- Joins a level welding boom to the vertical guides of its column. Datum: midway between the column's rails, at the guide blocks' mid-height; x right, y up, seen from the front.
- Behind: four blocks, 60 wide x 70 mm, at (±110, ±85), each with four M8 threads, 10 deep, on 40 x 40.
- In front: four flanged blocks, 84 long x 70 high, at x -410 and 130, y 12 ± 52, each held by four M6 on 45 x 57.
- The boom's moment in the plate's plane is 2.8 kN m. It loads each rear block with 8.2 kN sideways.
- Pinion, 44 mm across, passes through at (-285, 24). Its drive bolts on with four M10 on 174 x 104 about (-300, 12).
- Chain end and pawls, 68 mm wide, need 10 mm of depth in the back above y 100.
- Two 11 mm springs push from the back at (±26.5, 20).
- Four cable clips sit on the back, each held by one M5, at (-199, 145), (-199, -110), (-400, -164) and (60, -164).
- Brackets are welded on. 60 a year.

Screws alone would have to hold 8.2 kN a block by friction. So the plate has milled seats, 2 mm deep, whose shoulders take the force: two of 60.1 mm width up the back, and two of 174.1 mm height in front, each round a pair of blocks.

The plate is 637 x 400 x 20 mm, enough to back all eight blocks. The rear blocks' M8 screws go in from the front, with their heads sunk 11 mm. That leaves 7 mm under each head at the seat, so an M8 x 16 enters 9 mm of the 10 mm thread.

A 60 mm hole passes the pinion. A pocket 71 mm wide and 10 mm deep, open at the top, clears chain and pawls. Two 12 mm wide seats hold the springs.

S235 is laser cut and welded to its brackets first. Seats and threads follow, since welding would pull them out of line.

CAD program (FreeCAD, mm):

```python
"""Carriage plate."""

import math
import FreeCAD as App
import Part
from FreeCAD import Vector

LEFT = Vector(-1, 0, 0)
UP = Vector(0, 0, 1)
DOWN = Vector(0, 0, -1)
BOTH = (-1, 1)
COARSE = {4: 0.7, 5: 0.8, 6: 1, 8: 1.25, 10: 1.5, 12: 1.75, 14: 2, 16: 2}  # ISO 261
DECK_Z = 220
SEAT_T = 17
RING_H = 47
RING_STEP = 8
RING_Z = DECK_Z + SEAT_T
FLANGE_T = 17
FLANGE_Z = RING_Z + RING_STEP + RING_H
COLUMN_L = 2370
COLUMN_Z = FLANGE_Z + FLANGE_T
LIFT_RAIL_X = 110
HEAD_T = 20
HEAD_Z = COLUMN_Z + COLUMN_L
HEAD_TOP = HEAD_Z + HEAD_T
RISER_H = 80
WORM_FOOT = 86
CHAIN_PITCH = 15.875
SPROCKET_TEETH = 31
SPROCKET_R = CHAIN_PITCH / 2 / math.sin(math.pi / SPROCKET_TEETH)
SHAFT_Z = HEAD_TOP + RISER_H + WORM_FOOT
WRAP_LINKS, FRONT_LINKS = 7, 96
ANCHOR_L = 48
RUN_TOP = SPROCKET_R * math.cos(2 * math.pi * WRAP_LINKS / SPROCKET_TEETH) - CHAIN_PITCH
FRONT_PIN_Z = SHAFT_Z + RUN_TOP - FRONT_LINKS * CHAIN_PITCH - ANCHOR_L
PLATE_LEFT, PLATE_RIGHT, PLATE_HIGH, PLATE_T, PLATE_Z, SEAT_CUT = -462, 175, 400, 20, 1135, 2
PLATE_GRIP = 9  # from the back face to the heads of the sunk M8 screws; the seats take 2 of it
LIFT_BLOCK_Z = 85
LIFT_BLOCK_HOLES = (40, 40)
BOOM_BLOCK_X = (-410, 130)
BOOM_BLOCK_HOLES = (57, 45)
BLOCK_SEAT, BOOM_SEAT = 60.1, (128, 174.1, 11)  # seats whose shoulders take the boom's moment off the guide blocks' screws
ANCHOR_RELIEF = (71, 120, 6, 10)  # width, length, corner, depth: room for the chain's anchor and the pawls' heads as they swing
CLIP_OFF = 16
LEAD_X = -183
LEAD_Z = PLATE_Z - 180
LEAD_CLIPS = ((LEAD_X, PLATE_Z + 145, LEFT), (LEAD_X, PLATE_Z - 110, LEFT), (-400, LEAD_Z, UP), (60, LEAD_Z, UP))
PAWL_T = 15
PAWL_X = 19
PIVOT_DROP = 54
PIVOT_Z = FRONT_PIN_Z - PIVOT_DROP
SPRING_AT = 80
SPRING_D = 11
SPRING_SEAT = 12
BOOM_Z = 1147
BOOM_RAIL_Z = 52
STRIP_BAND = (-26, 36)
MODULE = 2
PINION_TEETH = 20
PINION_X = -285
RACK = 20
RACK_Z = BOOM_Z + STRIP_BAND[0]
PINION_R = MODULE * PINION_TEETH / 2
PINION_Z = RACK_Z + RACK - MODULE + PINION_R
PINION_WAY = 60
GEAR_PLATE_X = -300
GEAR_BOLTS = (174, 2 * BOOM_RAIL_Z)


def grid(size, x=0, y=0):
    """The four corners of a hole pattern."""
    return [(x + i * size[0] / 2, y + j * size[1] / 2) for i in BOTH for j in BOTH]


LIFT_BLOCKS = grid((2 * LIFT_RAIL_X, 2 * LIFT_BLOCK_Z))
BOOM_BLOCKS = [(x, BOOM_Z - PLATE_Z + j * BOOM_RAIL_Z) for j in BOTH for x in BOOM_BLOCK_X]
LIFT_BLOCK_SCREWS = [p for x, y in LIFT_BLOCKS for p in grid(LIFT_BLOCK_HOLES, x, y)]
BOOM_BLOCK_SCREWS = [p for x, y in BOOM_BLOCKS for p in grid(BOOM_BLOCK_HOLES[::-1], x, y)]
BOOM_SEATS = [(x + i * 10, BOOM_Z - PLATE_Z) for i, x in zip(BOTH, BOOM_BLOCK_X)]
RELIEF_AT = (0, PIVOT_Z - PLATE_Z + ANCHOR_RELIEF[1] / 2)


def plain(d, point, depth, along=DOWN):
    return Part.makeCylinder(d / 2, depth, Vector(*point), along)


def tapped_blind(d, point, depth):
    """A blind thread is drilled three pitches deeper."""
    core, deep = d - COARSE[d], depth + 3 * COARSE[d]
    base = Vector(*point)
    return [Part.makeCylinder(d / 2, depth, base, UP),
            Part.makeCylinder(core / 2, deep, base, UP),
            Part.makeCone(core / 2, 0, 0.3 * core, base + UP * deep, UP)]


def rounded_block(width, length, corner, height, x, y, z):
    """A block centred on x and y, with its upright edges rounded."""
    block = Part.makeBox(width, length, height, Vector(x - width / 2, y - length / 2, z))
    return block.makeFillet(corner, [e for e in block.Edges if e.BoundBox.ZLength > height / 2])


PLATE_FRONT_HOLES = [*[plain(9, (x, y, PLATE_T), PLATE_T) for x, y in LIFT_BLOCK_SCREWS],
                     *[plain(14, (x, y, PLATE_T), PLATE_T - PLATE_GRIP) for x, y in LIFT_BLOCK_SCREWS],
                     *[plain(10, (x, y, PLATE_T), PLATE_T) for x, y in grid(GEAR_BOLTS, GEAR_PLATE_X, BOOM_Z - PLATE_Z)],
                     *[plain(6, (x, y, PLATE_T), PLATE_T) for x, y in BOOM_BLOCK_SCREWS]]
PLATE_BACK_HOLES = [plain(SPRING_D + 1, (i * (PAWL_X + PAWL_T / 2), PIVOT_Z - SPRING_AT - PLATE_Z, 0), SPRING_SEAT, UP) for i in BOTH]
PLATE_CLIP_HOLES = [tool for x, z, side in LEAD_CLIPS
                    for tool in tapped_blind(5, (x + side.x * CLIP_OFF, z + side.z * CLIP_OFF - PLATE_Z, 0), 10)]

plate = Part.makeBox(PLATE_RIGHT - PLATE_LEFT, PLATE_HIGH, PLATE_T, Vector(PLATE_LEFT, -PLATE_HIGH / 2, 0))
plate = plate.cut(Part.makeCylinder(PINION_WAY / 2, PLATE_T, Vector(PINION_X, PINION_Z - PLATE_Z, 0)))
for x in (-LIFT_RAIL_X, LIFT_RAIL_X):
    plate = plate.cut(Part.makeBox(BLOCK_SEAT, PLATE_HIGH, SEAT_CUT, Vector(x - BLOCK_SEAT / 2, -PLATE_HIGH / 2, 0)))
plate = plate.cut(rounded_block(*ANCHOR_RELIEF, *RELIEF_AT, 0))
for x, y in BOOM_SEATS:
    plate = plate.cut(rounded_block(*BOOM_SEAT, SEAT_CUT, x, y, PLATE_T - SEAT_CUT))
for hole in PLATE_FRONT_HOLES + PLATE_BACK_HOLES + PLATE_CLIP_HOLES:
    plate = plate.cut(hole)

result = plate.removeSplitter()
Part.show(result)
```
